This housing closes a small air regulator, holds its setting spring and locks its knob. Heights count from the diaphragm's clamping ring.

- Ring: press on it outside 26.4 mm diameter, within 28.3 mm; back its flange inside 23 mm.
- Body: M30 × 1.5 thread up to 7.2 mm, tightened by spanner to 6 N m. Above it, the same thread takes a 3 mm panel and 7 mm nut.
- Adjusting nut: 15.6 mm hexagon, sliding between 31 and 18 mm without turning; 15.2 mm spring below.
- Screw: 8 mm journal; its 15 mm washer pushes up at 34.1 mm with 310 N.
- Knob: 23.3 mm bore with a 22.2 mm bead, whose top is at 20.5 mm locked, 23.5 mm lifted. Hold both positions; keep it on. Six bars, 1.2 mm wide, reach down to 36.8 mm when locked, outside 8.2 mm radius.
- Let relief air out.
- 5 to 50 °C; 200,000 a year.

Thread, nut guide, lock and vent can all come from one mould, so this is an injection moulding. It carries 310 N for years, hence glass-filled nylon, PA6-GF30. The 2.5 mm roof sees 310/(π × 15 × 2.5) = 2.6 MPa in shear.

- The M30 thread ends at 18.3 mm. That leaves 11.1 mm above the body for the 10 mm of panel and nut.
- A 16 mm hexagonal well guides the nut. The 20 mm spanner flats lie parallel to it, which leaves 2 mm of wall.
- Eighteen teeth on the roof, 2.7 mm high, lock the knob every 20°. Their ridged tops steer the bars into the gaps.
- Two fingers, 4 mm wide and 12.8 mm long, carry 22.9 mm detents. The knob's bead pushes them in 0.35 mm as it passes. The slots round them are the vent.
- Two arcs on the stiff wall between the fingers keep the knob on.
- Six ribs back the ring's flange.

The model, in CadQuery:

```python
"""Bonnet."""

import math
import cadquery as cq

PANEL = (30, 1.5)  # M30 x 1.5
PORT_Z = 93
LEDGE = 11.8
STEP_H = 1.5
MEMBRANE = 1
SQUEEZE = 0.2
SLIP_D = 28.3
SLIP_T = 2.5
DISC_T = 1.21
MAIN_SPRING = dict(wire=2.4, outer=15.2, active_coils=5.25, free_length=30.1, fitted_length=30, ends="ground")  # 31 N/mm, for 0.9 MPa
NUT_T = 3
COLLAR_T = 1.5
JOURNAL_D = 8
THRUST_WASHER = (15, 8.4, 1.6)
WASHER_T = THRUST_WASHER[2]
DIAPHRAGM_Z = PORT_Z + LEDGE
DISC_Z = DIAPHRAGM_Z + MEMBRANE - SQUEEZE
SLIP_Z = DIAPHRAGM_Z + STEP_H
BONNET_Z = SLIP_Z + SLIP_T
SPRING_Z = DISC_Z + DISC_T
NUT_Z = SPRING_Z + MAIN_SPRING["fitted_length"]
SCREW_Z = NUT_Z + NUT_T
KNOB_Z = 127.5
BONNET_NOSE, BONNET_THREAD_H, NECK_D, GUIDE_AF, ROOF_T = 0.8, 18.3, 21.8, 16, 2.5
BONNET_BORE, BONNET_RIB, NECK_AF, NECK_FLAT_H = 23.8, 1.6, 20, 8  # tightened by its flats to 6 N m
ROOF_Z = SCREW_Z + COLLAR_T + WASHER_T - BONNET_Z
BONNET_H = ROOF_Z + ROOF_T
TEETH, TOOTH_W, TOOTH_H, TOOTH_POINT, LIFT = 18, 1.2, 2.7, 0.7, 3
BEAD_D = 22.9
STOP_W = 14
KNOB_BEAD = 22.2
KNOB_BEAD_Z = 1.8
FINGER_W, FINGER_L, FINGER_SLOT, FINGER_ROOT, FINGER_Y = 4, 12.8, 1.2, 33.2, 9.2


def tan(degrees):
    return math.tan(math.radians(degrees))


def spin(*corners):
    """Revolves an outline of (diameter, height) about the z axis."""
    outline = [(d / 2, z) for d, z in corners]
    return cq.Workplane("XZ").polyline(outline).close().revolve(360, (0, 0), (0, 1))


def locking_teeth(count, first, inner, outer, root, tip):
    """Radial bars that stand on the height root and end in a ridge, so that they find the gaps of their mates."""
    eaves, half = tip - math.copysign(TOOTH_POINT, tip - root), TOOTH_W / 2
    foot = half + abs(eaves - root) * tan(1)
    tooth = (
        cq.Workplane("YZ")
        .workplane(offset=inner)
        .polyline([(-foot, root), (foot, root), (half, eaves), (0, tip), (-half, eaves)])
        .close()
        .extrude(outer - inner)
    )
    return [tooth.rotate((0, 0, 0), (0, 0, 1), first + k * 360 / count) for k in range(count)]


def bonnet_room():
    room = spin((0, 0), (BONNET_BORE, 0), (BONNET_BORE - 0.6, BONNET_THREAD_H - 4), (GUIDE_AF - 1, BONNET_THREAD_H - 0.5), (0, BONNET_THREAD_H - 0.5))
    ribs = (  # ribs that back the slip ring where it stops the diaphragm plate
        cq.Workplane("XY")
        .polarArray((BONNET_BORE + GUIDE_AF) / 4, 30, 360, 6)
        .rect(5, BONNET_RIB)
        .extrude(BONNET_THREAD_H, taper=-0.6)
    )
    guide_af = GUIDE_AF + 2 * ROOF_Z * tan(0.6)
    guide = (  # keeps the nut from turning
        cq.Workplane("XY")
        .polygon(6, guide_af / math.cos(math.pi / 6))
        .extrude(ROOF_Z, taper=0.6)
    )
    draft = 2 * FINGER_ROOT * tan(0.6)
    thinning = (  # thins the two fingers
        cq.Workplane("XY")
        .rect(FINGER_W + 2 * FINGER_SLOT + draft, 2 * FINGER_Y + draft)
        .extrude(FINGER_ROOT, taper=0.6)
    )
    journal = cq.Workplane("XY").workplane(offset=ROOF_Z).circle((JOURNAL_D + 0.3) / 2).extrude(ROOF_T)
    return room.cut(ribs).union(guide).union(thinning).union(journal)


locked = KNOB_Z - BONNET_Z + KNOB_BEAD_Z  # where the knob's bead ends
lifted, sunk = locked + LIFT, NECK_D - 0.4
crest = lifted + (BEAD_D - KNOB_BEAD) / 2

bonnet = spin((0, 0), (SLIP_D, 0), (PANEL[0], BONNET_NOSE), (PANEL[0], BONNET_THREAD_H), (NECK_D, BONNET_THREAD_H),
              (NECK_D - 0.2, BONNET_H), (0, BONNET_H))

# on the two fingers
detents = spin((0, locked), (sunk, locked), (BEAD_D, locked + 1.2), (sunk, locked + 1.9), (0, locked + 1.9)).intersect(
    cq.Workplane("XY").box(FINGER_W, PANEL[0], BONNET_H, centered=(True, True, False))
)
# on the stiff wall between the fingers; the knob's skirt is sprung over them once
stops = spin((0, lifted - 0.4), (sunk, lifted - 0.4), (BEAD_D, crest), (BEAD_D, crest + 0.4), (sunk, crest + 2.6), (0, crest + 2.6)).intersect(
    cq.Workplane("XY").box(PANEL[0], STOP_W, BONNET_H, centered=(True, True, False))
)
bonnet = bonnet.union(detents).union(stops).cut(bonnet_room())

# slots that free the fingers and vent the bonnet
slot_x, slot_z = FINGER_W / 2 + FINGER_SLOT, FINGER_ROOT - FINGER_L
slots = (
    cq.Workplane("XZ")
    .polyline([
        (-slot_x, FINGER_ROOT), (-slot_x, slot_z - FINGER_SLOT), (slot_x, slot_z - FINGER_SLOT), (slot_x, FINGER_ROOT),
        (FINGER_W / 2, FINGER_ROOT), (FINGER_W / 2, slot_z), (-FINGER_W / 2, slot_z), (-FINGER_W / 2, FINGER_ROOT),
    ])
    .close()
    .extrude(BEAD_D, both=True)
)
bonnet = bonnet.cut(slots)

for tooth in locking_teeth(TEETH, 180 / TEETH, GUIDE_AF / 2, NECK_AF / 2 - 0.1, BONNET_H, BONNET_H + TOOTH_H):
    bonnet = bonnet.union(tooth)

flats = (  # spanner flats
    cq.Workplane("XY")
    .workplane(offset=BONNET_H)
    .polarArray(NECK_AF, 30, 360, 2)
    .rect(NECK_AF, NECK_AF)
    .extrude(-NECK_FLAT_H)
)
result = bonnet.cut(flats)
```
